Our search robot backs up to a wall and listens through it with radar. The aerial head needs a cover that lets radar through and takes knocks, sun and rain.

Take the head's centre on the box's rear wall as origin. The head is 72 wide, 52 high and 18 deep. Four 2.9 x 9.5 tapping screws come from inside through the 1.9 thick wall, at ±48 across and ±28 up and down.

Antenna sockets start 41 above the centre. The box ends 69.8 to either side and 61 below. The tracks reach 38 behind the wall at a cleat and 31 between cleats, and they, not the cover, should touch first.

20 a year, with no money for a mould.

Radar rules out metal, and 20 a year without a mould points to printing. ASA stands sun and rain. The cover is printed on its rim, with supports inside.

It is 116 x 74 and 28 deep. With a cleat toward the wall the tracks touch 10 before it does, and between cleats they still lead by 3. A cover 32 deep would touch 1 before them there. The head keeps 7.5 in front and 4.9 at its edges. The top stays 4 below the antenna sockets.

The wall is 2.5 thick except at the corners. The outer edges are rounded by 18, so rubble slides off instead of catching a corner.

The screws come from inside, which leaves the outside without holes. They need depth, so the four corners are filled in. Each has a 2.3 pilot, 10 deep, and the screw bites 7.6 into it. These corner blocks begin 43.5 from the middle and stay clear of the head, which ends at 36. Sealant under the rim keeps water out.

The part in OpenSCAD (millimetres):

```openscad
// Radome.

$fn = 96;

RADOME_W = 116;
RADOME_H = 74;
RADOME_DEEP = 28;  // the tracks reach 31 between cleats, and touch a wall first
RADOME_ROUND = 18;
RADOME_WALL = 2.5;
RADOME_GRID = [96, 56];
RADOME_BOSS_D = 9;
RADOME_PILOT = 2.3;
eps = 0.01;

module grid(size) {
    for (x = [-1, 1], y = [-1, 1])
        translate([x * size[0] / 2, y * size[1] / 2, 0])
            children();
}

// Block with rounded corners and a rounded top edge, from z = -below
module shell(inset, below = 0) {
    corner = RADOME_ROUND + 1 - inset;
    round_top = RADOME_ROUND - inset;
    top = RADOME_DEEP - inset;
    steps = $fn / 4;
    hull()
        grid([RADOME_W - 2 * inset - 2 * corner, RADOME_H - 2 * inset - 2 * corner])
            rotate_extrude()
                polygon(concat(
                    [[0, -below], [corner, -below]],
                    [for (i = [0 : steps])
                        [corner - round_top + round_top * cos(90 * i / steps),
                         top - round_top + round_top * sin(90 * i / steps)]],
                    [[0, top]]
                ));
}

module bosses() {
    translate([0, 0, -1])
        linear_extrude(RADOME_DEEP + 2)
            grid([RADOME_GRID[0] + RADOME_BOSS_D, RADOME_GRID[1] + RADOME_BOSS_D])
                offset(r = RADOME_BOSS_D / 2)
                    square(RADOME_BOSS_D, center = true);
}

// Plastic window over the radar's aerials; z = 0 lies on the rear wall
module radome() {
    difference() {
        shell(0);
        difference() {
            shell(RADOME_WALL, eps);
            bosses();  // screw bosses, which fill the corners
        }
        grid(RADOME_GRID)
            translate([0, 0, -eps])
                cylinder(r = RADOME_PILOT / 2, h = 10 + eps);
    }
}

radome();
```
